A robot's wrist hangs in a fork between two bearings. Design the piece that holds each bearing's inner ring in its cheek, the same piece for both sides.

Measure outward from the wrist centre. The aluminium cheek has a 64 mm bore from 36 to 43, then a face with eight M3 threads on a 71 mm circle, in a recess 80 mm across. The inner ring, bore 60, outside 66, lies from 25 to 35. It is already in the wrist when your piece goes in from outside, and nothing can back it up.

On one side a gear ring, 60 mm across and 6.5 thick, sits from 46 with twelve M3 clearance holes on a 54 mm circle. A flexing cup 43 mm across hangs from it, in to 24.6. A cap lies on the ring, 5 thick where M3 × 18 screws pass through both, and its skirt, 64 mm outside, reaches in round the ring to 50.

On the other side a sleeve that turns with the wrist goes in through your piece. Its flange, 44 mm across, ends up from 22 to 27.

Expect 56 N m from the gear ring, 1 kN sideways, and up to 60 °C. That's 2,400 pieces a year.

Because nothing can support the ring from behind, it can't be pressed on. The journal is therefore 59.98 mm, a slip fit, and retaining compound stops creep. That fit rules out aluminium: it would grow 0.026 mm more than the bearing over 40 K and use up the 0.02 mm of play. So this is C45, turned from tube and blackened.

Behind the journal the body steps up to 64 mm. The step pushes only on the inner ring, and the same diameter centres the piece in the cheek. A 79 mm flange, 4.5 thick, takes eight M3 screws. At 3 kN each they hold 8 × 3,000 × 0.15 × 0.0355 m = 128 N m by friction, against 56.

A raised rim forms a 60 mm pocket, 3.5 deep, that centres the gear ring, with twelve blind M3 threads under it. The 45.5 mm bore leaves the flexing cup a little over 1 mm all round, and the sleeve's flange on the other side 0.75 mm.

The part in FreeCAD (millimetres):

```python
"""Bearing carrier."""

import math
import FreeCAD as App
import Part
from FreeCAD import Vector

LEAD = 0.8  # lead-in chamfer of seats and spigots
PLAY = 0.04  # off the diameter of a pilot or a slip fit
PITCH = {3: 0.5, 4: 0.7, 5: 0.8, 6: 1, 8: 1.25, 10: 1.5, 12: 1.75, 25: 1.5, 32: 1.5}
CLEAR = {3: 3.4, 4: 4.5, 5: 5.5, 6: 6.6, 8: 9, 10: 11, 12: 13.5}
DRILL_POINT = 140


def polar(radius, angle):
    return radius * math.cos(math.radians(angle)), radius * math.sin(math.radians(angle))


def ring(diameter, count, start=0):
    return tuple(polar(diameter / 2, start + 360 * k / count) for k in range(count))


def tapped(size, depth):
    """The cutter of a blind tapped hole that enters at the origin and runs down."""
    drill = size - PITCH[size]
    drill_depth = depth + 2 * PITCH[size]
    point = drill / 2 / math.tan(math.radians(DRILL_POINT / 2))
    return turned([(0, 0), (size / 2, 0), (size / 2, -depth), (drill / 2, -depth), (drill / 2, -drill_depth), (0, -drill_depth - point)])


def clear(size, grip):
    """The cutter of a clearance hole through grip of metal above the origin."""
    return Part.makeCylinder(CLEAR[size] / 2, grip)


def turned(profile):
    """The solid that a closed (radius, z) profile sweeps about Z."""
    points = [Vector(r, 0, z) for r, z in profile]
    face = Part.Face(Part.makePolygon(points + points[:1]))
    return face.revolve(Vector(0, 0, 0), Vector(0, 0, 1), 360)


def broken(corners):
    """A profile from (radius, z) corners; a third number is that corner's chamfer."""
    points = []
    for before, (r, z, *edge), after in zip([corners[-1], *corners], corners, [*corners[1:], corners[0]]):
        for other in (before, after) if edge else ():
            step = edge[0] / math.hypot(other[0] - r, other[1] - z)
            points.append((r + (other[0] - r) * step, z + (other[1] - z) * step))
        if not edge:
            points.append((r, z))
    return points


BEARING_BORE, BEARING_WIDTH = 60, 10
CUP_OD = 60
CUP_SPLINE = 6.5
CUP_ROOM = 45.5
CUP_SPLINE_SPOTS = ring(54, 12, 15)
CARRIER_D, CARRIER_SEAT, CARRIER_FLANGE = 64, 43, 79
CARRIER_SCREW, CARRIER_GRIP = 3, 4.5
CARRIER_SPOTS = ring(71, 8, 22.5)
BARREL_HALF = 35
WRIST_BEARING_Y = BARREL_HALF - BEARING_WIDTH
BEND_SEAT = 46
CARRIER_TOP, SPLINE_PILOT = CARRIER_SEAT + CARRIER_GRIP, BEND_SEAT + 3.5
CARRIER_JOURNAL = BEARING_BORE / 2 - 0.01  # a slip fit: the carrier goes in through the cheek, where nothing can back the inner ring
CARRIER_PROFILE = [
    (CUP_ROOM / 2, WRIST_BEARING_Y, 0.5),
    (CARRIER_JOURNAL, WRIST_BEARING_Y, LEAD),
    (CARRIER_JOURNAL, BARREL_HALF),
    (CARRIER_D / 2 - PLAY / 2, BARREL_HALF, 0.3),
    (CARRIER_D / 2 - PLAY / 2, CARRIER_SEAT),
    (CARRIER_FLANGE / 2, CARRIER_SEAT, 0.3),
    (CARRIER_FLANGE / 2, CARRIER_TOP, 0.3),
    (CUP_OD / 2 + 2, CARRIER_TOP),
    (CUP_OD / 2 + 2, SPLINE_PILOT, 0.3),
    (CUP_OD / 2, SPLINE_PILOT, 0.3),
    (CUP_OD / 2, BEND_SEAT),
    (CUP_ROOM / 2, BEND_SEAT, 0.3),
]
BEND_CAP_SCREW, BEND_CAP_LENGTH, BEND_CAP_GRIP = 3, 18, CUP_SPLINE + 5
BEND_CAP_DEPTH = BEND_CAP_LENGTH - BEND_CAP_GRIP + 2 * PITCH[BEND_CAP_SCREW]

clear_hole = clear(CARRIER_SCREW, CARRIER_GRIP)
tapped_hole = tapped(BEND_CAP_SCREW, BEND_CAP_DEPTH)
CARRIER_HOLES = [clear_hole.translated(Vector(x, y, CARRIER_SEAT)) for x, y in CARRIER_SPOTS]
CARRIER_HOLES += [tapped_hole.translated(Vector(x, y, BEND_SEAT)) for x, y in CUP_SPLINE_SPOTS]

result = turned(broken(CARRIER_PROFILE)).cut(CARRIER_HOLES)
Part.show(result)
```
